- Last intermediate shaft in the gear train of a robot finger's joint.
- Datum: shaft axis z.
- Drives an output gear 8.7 mm away: 47 teeth, module 0.3, 25 degree pressure angle, profile shift -0.3, from z -0.6 to 2.5.
- Driven by a wheel fixed on this shaft: 31 teeth, bore 3.5, from z -2.05 to -0.8.
- Runs greased in two bronze bushes of 2.5 mm bore, from z -3.05 to -2.05 and from 2.6 to 3.6. Walls close off z -3.2 and 3.6.
- The output gear carries 0.27 N m steadily and 0.8 for seconds, either way.
- The finest hob is module 0.3.
- 2,000 a year.

At 8.7 mm, a 47-tooth gear leaves room for 11 teeth. A shift of +0.3 matches the gear's -0.3 and thickens the small teeth at their roots. At peak they push with 0.8 N m / 7.05 mm = 113 N, so the shaft is 16MnCr5: turned, hobbed, case-hardened and ground.

Teeth and wheel seat are hobbed in one pass. The full teeth are 3.99 mm across. Under the wheel they are turned down to 3.518 mm, and the 3.5 mm bore is pressed on over them. The ends of the full teeth then form the shoulder that sets the wheel, and no key is needed.

The tooth roots measure 2.73 mm and the journals 2.47, so the hob runs out without touching the journals. Peak torque is 113 N x 1.65 mm = 187 N mm, which gives about 47 MPa of shear on the root diameter.

The shaft is 6.45 mm long and has 0.1 mm of end play between its bushes.

CAD program (CadQuery, mm):

```python
"""Fourth pinion."""

import math
import cadquery as cq

BOARD_Z = -4
BOARD_T = 0.8
PLATE_UNDER = BOARD_Z + BOARD_T
PLATE_RELIEF = 0.15
MOTOR_FACE = 3.6
PRESSURE_ANGLE, BACKLASH, TOPPING = 25, 0.03, 0.15  # the pinions' tips are cut back by TOPPING modules
SHAFT_BUSH_BORE = 2.5
SHAFT_BUSH_LENGTH = 1
JOURNAL_PLAY = 0.03
END_PLAY = 0.1
WHEEL_BORE, SEAT_PRESS = 3.5, 0.018  # wheels are pressed on the pinions' cut-down teeth
WHEEL_TOP = -0.8

module, count, shift = 0.3, 11, 0.3
lead = 0.1

SHAFT_BUSH_Z = (PLATE_UNDER + PLATE_RELIEF, MOTOR_FACE - SHAFT_BUSH_LENGTH)
LOW_END, LOW_SHOULDER = SHAFT_BUSH_Z[0] + END_PLAY, SHAFT_BUSH_Z[0] + SHAFT_BUSH_LENGTH
TOP_SHOULDER, TOP_END = SHAFT_BUSH_Z[1] - END_PLAY, MOTOR_FACE - END_PLAY


def polar(radius, angle):
    return radius * math.cos(math.radians(angle)), radius * math.sin(math.radians(angle))


# An involute gear with a tooth on +X
# The hob's root fillets are left out
angle, pitch_r = math.radians(PRESSURE_ANGLE), module * count / 2
base, root = pitch_r * math.cos(angle), pitch_r - module * (1.25 - shift)
tip = pitch_r + module * (1 + shift - TOPPING)
thickness = module * (math.pi / 2 + 2 * shift * math.tan(angle)) - BACKLASH


def half(radius):
    """Half the angle that a tooth spans at a radius."""
    roll = math.acos(min(base / radius, 1))
    return math.degrees(thickness / (2 * pitch_r) + math.tan(angle) - angle - math.tan(roll) + roll)


# The turned blank of the pinion shaft
journal_r = (SHAFT_BUSH_BORE - JOURNAL_PLAY) / 2
seat_r = (WHEEL_BORE + SEAT_PRESS) / 2
blank = (
    cq.Workplane("XZ")
    .polyline([
        (0, LOW_END),
        (journal_r - lead, LOW_END),
        (journal_r, LOW_END + lead),
        (journal_r, LOW_SHOULDER),
        (seat_r - lead, LOW_SHOULDER),
        (seat_r, LOW_SHOULDER + lead),
        (seat_r, WHEEL_TOP),
        (tip, WHEEL_TOP),
        (tip, TOP_SHOULDER),
        (journal_r, TOP_SHOULDER),
        (journal_r, TOP_END - lead),
        (journal_r - lead, TOP_END),
        (0, TOP_END),
    ])
    .close()
    .revolve(360, (0, 0, 0), (0, 1, 0))
)

# The space around the teeth
low, step = max(base, root), 360 / count
middle = (low + tip) / 2
gaps = (
    cq.Workplane("XY", origin=(0, 0, LOW_SHOULDER))
    .circle(2 * tip)
    .moveTo(*polar(root, -half(low)))
)
for k in range(count):
    turn = k * step
    gaps = (
        gaps.lineTo(*polar(low, turn - half(low)))
        .threePointArc(polar(middle, turn - half(middle)), polar(tip, turn - half(tip)))
        .lineTo(*polar(tip, turn + half(tip)))
        .threePointArc(polar(middle, turn + half(middle)), polar(low, turn + half(low)))
        .lineTo(*polar(root, turn + half(low)))
    )
    if k < count - 1:
        gaps = gaps.lineTo(*polar(root, turn + step - half(low)))
gaps = gaps.close().extrude(TOP_SHOULDER - LOW_SHOULDER)

result = blank.cut(gaps)
```
